A round light on a toy's belly needs a glowing cyan band between its lens and the dark shell.
- Datum: the shell's front face, depths counted inward.
- Shell: 2.2 mm wall with a 57.1 mm hole.
- Lens: 43.4 mm across, concentric; its 47.4 mm flange comes forward to a depth of 3.6 and must find a stop there.
- Reflector: its rim, 57.4 to 60.2 mm across, presses forward at a depth of 3.6. Lamps shine from behind.
- A second shell lies on the front face, with its arched edge 23 mm above the centre, so nothing may stand proud.
- A child's finger may push on the band, and it must not come out forward.
- Indoor use, 20,000 a year.

Light has to pass through the band, and fingers push on it, so it is moulded in cyan polycarbonate in a polished tool.

The body is 56.6 mm across, which leaves 0.25 mm all round in the shell's hole, and ends flush with the face. From a depth of 2.2 mm a flange of 60.6 mm lies behind the shell's wall. The ring therefore goes in from behind and can't leave forward.

The flange is 1.4 mm thick and ends at 3.6 mm, where the reflector's rim presses on it. The lens's flange meets the same rear face, so the ring also stops the lens.

The bore is 43.9 mm at the back, 0.25 mm clear of the lens, with a 0.3 mm lead-in on the side from which the lens enters. The gate is on the flange, where the shell hides its mark.

The model, in CadQuery:

```python
"""Belly ring."""

import cadquery as cq

WALL = 2.2
LEAD_IN = 0.3
RING_R = 28.3
LENS_R = 21.7
LAMP_PLAY = 0.25
RING_FLANGE = WALL + 1.4  # depth of the flange's rear face behind the shell's front face

bore = LENS_R + LAMP_PLAY
ring = (
    cq.Workplane("XZ")
    .polyline([
        (bore - 0.05, 0), (RING_R, 0), (RING_R, WALL), (RING_R + 2, WALL), (RING_R + 2, RING_FLANGE),
        (bore + LEAD_IN, RING_FLANGE), (bore, RING_FLANGE - LEAD_IN),
    ])
    .close()
    .revolve(360, (0, 0, 0), (0, 1, 0))
)

result = ring
```
